Two cameras ride on a plate in a robot's stabilised head. The part wanted here carries that plate from an upright arm and lets the crew balance the cameras in two directions.

Datum: on the plate's underside, midway between its two M4 threads, with the plate at 0 of its slide.
- Arm: upright bar, 26 x 12 mm with 2 mm edge radii, its broad side facing the plate. Its centre is 50 mm to one side.
- Height on the arm is adjustable and locked by hand with a lever on an M4 x 10 stud.
- Plate: 36 mm wide, sliding along the arm's 26 mm direction from -0.5 to +7.5 mm without twisting. It has two M4 threads, 8 mm each side of its middle line, reached from below.
- A sensor on the arm begins 29.5 mm below the plate, at the height drawn.
- A motor 47 mm across sits against the arm's far side. At the height drawn, its rim comes down to 5.5 mm above the plate's underside.
- Load: 0.6 kg with the plate, centred about 23 mm beyond the plate's middle line, away from the arm; 3 g knocks.
- Dry air; 5 a year.

Both adjustments want a guide and a clamp. For height, a collar with a 26.2 x 12.2 mm eye slides on the arm. It is 15 mm high to resist the cradle's overhang, and the lever's M4 stud passes through a 6.9 mm side wall to press on the bar. Its weak point is the 0.2 mm of play: over 15 mm that allows up to 0.8° of sag, so level is set after clamping. The collar's top ends 0.5 mm under the motor, so it could grow only below the shelf, which would cost as much height travel: from the height drawn the shelf adjusts only downward, toward the sensor 19.5 mm below it.

For the other direction, the plate lies in a channel 36.2 mm wide between 2 mm high shoulders, which keep it square. Two slots, 4.5 mm wide with 8 mm of travel, take the screws from below.

The shelf is 40 mm wide and 10 mm thick under the plate. A 3 g knock is 17.7 N, and 62 mm out from the collar it stresses the 12 mm deep root by about 1 MPa, so thickness serves stiffness. It is milled from one 6061-T6 block, mostly from above, which keeps eye and channel square to each other.

The model, in FreeCAD:

```python
"""Camera shelf. Its origin is on the shelf's underside, 10 mm below the datum; x runs along the plate's slide, and the arm is at -y."""

import FreeCAD as App
import Part
from FreeCAD import Vector

CLEAR = {2: 2.4, 2.5: 2.9, 3: 3.4, 4: 4.5, 5: 5.5}
TILT_REACH = 44
TILT_ARM_W = 26
TILT_ARM_T = 12
TILT_EDGE = 2
SHELF_W = 40
SHELF_T = 10
SHELF_COLLAR_H = 15
SHELF_WALL = 5
SHELF_PLAY = 0.1
SHELF_RIB = (3, 2)
LEVER_Z = 8  # over the shelf's underside
PLATE = (110, 36, 9)
PLATE_Y = 12
PLATE_SCREWS = [(0, -8), (0, 8)]
PLATE_SLIDE = (-0.5, 7.5)

SHELF_ARM_Y = -TILT_REACH + TILT_ARM_T / 2 - PLATE_Y
SHELF_Y = (SHELF_ARM_Y - TILT_ARM_T / 2 - SHELF_WALL, PLATE[1] / 2 + SHELF_PLAY + SHELF_RIB[0])
SHELF_COLLAR_L = TILT_ARM_T + 2 * SHELF_WALL


def rounded_box(width, length, height, radius, y):
    """A box from y on, centred in x, with its upright edges rounded."""
    box = Part.makeBox(width, length, height, Vector(-width / 2, y, 0))
    return box.makeFillet(radius, [e for e in box.Edges if e.BoundBox.ZLength > height / 2])


def shelf_outline():
    return rounded_box(SHELF_W, SHELF_Y[1] - SHELF_Y[0], SHELF_COLLAR_H, 3, SHELF_Y[0])


def shelf_eye():
    width = TILT_ARM_W + 2 * SHELF_PLAY
    length = TILT_ARM_T + 2 * SHELF_PLAY
    return rounded_box(width, length, SHELF_COLLAR_H, TILT_EDGE + SHELF_PLAY, SHELF_ARM_Y - length / 2)


def shelf_slots():
    """The plate slides in them to balance the cameras, and is clamped from below."""
    slots = []
    r = CLEAR[4] / 2
    for x, y in PLATE_SCREWS:
        x0, x1 = x + PLATE_SLIDE[0], x + PLATE_SLIDE[1]
        outline = Part.Wire([
            Part.LineSegment(Vector(x0, y - r, 0), Vector(x1, y - r, 0)).toShape(),
            Part.Arc(Vector(x1, y - r, 0), Vector(x1 + r, y, 0), Vector(x1, y + r, 0)).toShape(),
            Part.LineSegment(Vector(x1, y + r, 0), Vector(x0, y + r, 0)).toShape(),
            Part.Arc(Vector(x0, y + r, 0), Vector(x0 - r, y, 0), Vector(x0, y - r, 0)).toShape(),
        ])
        slots.append(Part.Face(outline).extrude(Vector(0, 0, SHELF_T)))
    return slots


shelf = shelf_outline()
shelf = shelf.cut(Part.makeBox(2 * SHELF_W, 2 * SHELF_W, SHELF_T,
                               Vector(-SHELF_W, SHELF_Y[0] + SHELF_COLLAR_L, SHELF_T + SHELF_RIB[1])))
# the plate slides between two ribs
shelf = shelf.cut(Part.makeBox(2 * SHELF_W, PLATE[1] + 2 * SHELF_PLAY, SHELF_T,
                               Vector(-SHELF_W, -PLATE[1] / 2 - SHELF_PLAY, SHELF_T)))
shelf = shelf.cut(shelf_eye())
for slot in shelf_slots():
    shelf = shelf.cut(slot)
shelf = shelf.cut(Part.makeCylinder(2, SHELF_W, Vector(0, SHELF_ARM_Y, LEVER_Z), Vector(1, 0, 0)))

result = shelf.removeSplitter()
Part.show(result)
```
